Please design the link between a servo horn and the moving end of a springy wire leg, for a palm-sized hopping robot.

Take the servo's axis and the underside of the horn's arm as datum. The arm is 1.6 mm thick, with M1.6 threaded holes at 5.85, 8.1, 10.35 and 12.6 mm from the axis. The horn's hub, 5.8 mm round, stands 0.7 mm below the datum. The wire ends in a steel clamp, 4.5 mm round. Its throat, where the free wire begins, is 12.2 mm from the axis along the arm, 5.75 behind the arm's centreline and 4.1 below the datum. The clamp reaches 2 mm in front of its throat and 5 behind, with a 3.2 mm nose 2 further out. It lies parallel to the arm in plan, opens away from the servo's axis and slopes 6 degrees down toward its mouth. An M2 set screw, 2 mm behind the throat, is turned from the rear.

The wire's other strand passes close above the clamp's inner end, the one toward the servo's axis. Expect 60 N mm about the axis at every hop, and now and then 20 N from below when a step is struck. Ten a year, and ten of the other hand.

A block of 5.1 × 10.8 × 2.8 mm lies flat under the arm, so a blow from below presses it against metal. Two M1.6 × 4 screws go into the holes at 5.85 and 10.35 mm. Their heads sit in flat seats 0.4 mm deep, which leaves 2.4 mm of plastic and 1.6 mm of thread, the arm's full thickness.

The clamp's housing hangs behind the block. It is 7 mm round, which leaves a 1.15 mm wall round the drilled 4.7 mm seat. A 20 N blow there acts 5.75 mm off the arm's centreline and twists with 115 N mm. The screws must hold that at the arm, and a gusset fills the corner between block and housing. The housing's top falls away at 45 degrees toward the servo's axis, to let the other strand pass.

The part is printed in PC-ABS. The seat is drilled afterwards for true direction, with a 2 mm vent for the epoxy.

CAD program (build123d, mm):

```python
"""Right driven connector. The servo's axis stands at x = 4.25, y = 38.5, and the underside of the horn's arm lies at z = -27.2. The arm points to -y, and x runs to the rear."""

import math
from build123d import *

LEFT, RIGHT = SIDES = (-1, 1)
M16_CLEAR = 1.8
LEAD_IN = 0.3
SHAFT_U, SHAFT_Y = 4.25, 38.5
ARM_TOP = -25.6
ARM_T = 1.6
ARM_UNDER = ARM_TOP - ARM_T
HORN_HOLES = [5.85 + 2.25 * k for k in range(4)]
HORN_SCREWS = HORN_HOLES[0::2]
BLOCK_U, BLOCK_Y, BLOCK_T = (1.8, 6.9), (24.2, 35), 2.8
WEB_U, WEB_Y, WEB_H = 5.9, (24.6, 31.4), 2.4  # a gusset between block and housing
BEVEL_Y = 31  # from here the housing's top falls away, to let the loop's outer strand pass
SPOT_D, SPOT_DEPTH = 3, 0.4  # flat seats for the screws' heads
CLAMP_D = 4.5
CLAMP_Z = (-2, 5)
GRUB_Z = 2
GRUB_WAY = 2.4
GRUB_DIP = 45  # of the set screw at the wire's fixed end; it shapes nothing in this part
GLUE_GAP, VENT_D, DRILL_POINT = 0.1, 2, 118  # the clamp's seat is drilled after printing; air and spare epoxy leave through its floor
HOUSING_D, HOUSING_END, HOUSING_R = 7, 6.2, 0.8
DRIVEN_THROAT, FIXED_THROAT = (10, 26.3, -31.3), (12, 30.5, -21.7)
FIXED_SKEW, SLOPE = 12, 6  # the fixed socket opens so far to the rear of the y axis, and both so far downward; more slope would weaken the snap


def cos(angle):
    return math.cos(math.radians(angle))


def sin(angle):
    return math.sin(math.radians(angle))


def socket_plane(throat, sense, skew, dip):
    """At a socket's throat: z into the socket, x toward the set screw, which is to the rear and dips by that angle."""
    return Plane(Plane(throat, (cos(skew), -sin(skew), 0), (sense * sin(skew) * cos(SLOPE), sense * cos(skew) * cos(SLOPE), sin(SLOPE))).location * Rot(0, 0, sense * dip))


def point_depth(d):
    """How far a drill's point runs on from that diameter."""
    return d / 2 * cos(DRILL_POINT / 2) / sin(DRILL_POINT / 2)


DRIVEN_END, FIXED_END = ROD_ENDS = socket_plane(DRIVEN_THROAT, 1, 0, 0), socket_plane(FIXED_THROAT, -1, FIXED_SKEW, GRUB_DIP)
CLAMP_SEAT_D = CLAMP_D + 2 * GLUE_GAP
CLAMP_SEAT_L = CLAMP_Z[1] - CLAMP_Z[0] - point_depth(2 * (GLUE_GAP + LEAD_IN))  # the drill's cone stops and centres the clamp's chamfered end
FLIP = Rot(180, 0, 0)
DOWN = (Align.CENTER, Align.CENTER, Align.MAX)


def block(xs, ys, zs, mode=Mode.ADD):
    """A box between three pairs of faces."""
    with Locations((sum(xs) / 2, sum(ys) / 2, sum(zs) / 2)):
        Box(abs(xs[1] - xs[0]), abs(ys[1] - ys[0]), abs(zs[1] - zs[0]), mode=mode)


def peg(d, zs, mode=Mode.ADD):
    """An upright cylinder between two heights."""
    with Locations((0, 0, sum(zs) / 2)):
        Cylinder(d / 2, abs(zs[1] - zs[0]), mode=mode)


def drilled(d, depth):
    """A blind hole down from z = 0, with the drill's point."""
    peg(d, (-depth, 0), Mode.SUBTRACT)
    with Locations((0, 0, -depth)):
        Cone(0, d / 2, point_depth(d), align=DOWN, mode=Mode.SUBTRACT)


def side_plane(y):
    """A sketch plane with x and z as its axes; extruding it runs toward -y."""
    return Plane.XZ.offset(-y)


def handed(side):
    if side == LEFT:
        mirror(about=Plane.XZ, mode=Mode.REPLACE)


def clamp_housing(end, top):
    """The boss round a rod clamp: round below, with flat sides that rise to the face at top."""
    upright = Plane(end.origin, Vector(0, 0, 1).cross(end.z_dir), end.z_dir)
    rise = top - end.origin.Z + HOUSING_D
    with BuildPart() as housing:
        with BuildSketch(upright.offset(CLAMP_Z[0])):
            SlotCenterPoint((0, rise / 2), (0, 0), HOUSING_D)
        extrude(amount=HOUSING_END - CLAMP_Z[0])
        fillet(housing.faces().sort_by(Axis(end.origin, end.z_dir))[-1].edges(), HOUSING_R)
        split(bisect_by=Plane.XY.offset(top), keep=Keep.BOTTOM)
    return housing.part


def clamp_seat(end):
    """The clamp's seat with its lead-in and vent, and the way to the set screw."""
    with Locations(end.location * Pos(0, 0, CLAMP_Z[0]) * FLIP):
        drilled(CLAMP_SEAT_D, CLAMP_SEAT_L)
        CounterSinkHole(VENT_D / 2, CLAMP_SEAT_D / 2 + LEAD_IN, HOUSING_END - CLAMP_Z[0], 90)
    with Locations(end.location * Pos(0, 0, GRUB_Z) * Rot(0, 90, 0)):
        peg(GRUB_WAY, (0, HOUSING_D), Mode.SUBTRACT)


side = RIGHT

under = ARM_UNDER - BLOCK_T
with BuildPart() as connector:
    add(clamp_housing(DRIVEN_END, ARM_UNDER))
    split(bisect_by=Plane((0, BEVEL_Y, ARM_UNDER), z_dir=(0, 1, 1)), keep=Keep.BOTTOM)
    block(BLOCK_U, BLOCK_Y, (under, ARM_UNDER))
    with BuildSketch(side_plane(WEB_Y[1])):
        Polygon((WEB_U, under), (BLOCK_U[1], under - WEB_H), (BLOCK_U[1], under), align=None)
    extrude(amount=WEB_Y[1] - WEB_Y[0], dir=(0, -1, 0))
    clamp_seat(DRIVEN_END)
    with Locations(*[Pos(SHAFT_U, SHAFT_Y - r, under) * FLIP for r in HORN_SCREWS]):
        CounterBoreHole(M16_CLEAR / 2, SPOT_D / 2, SPOT_DEPTH, BLOCK_T)
    handed(side)

result = connector.part
```
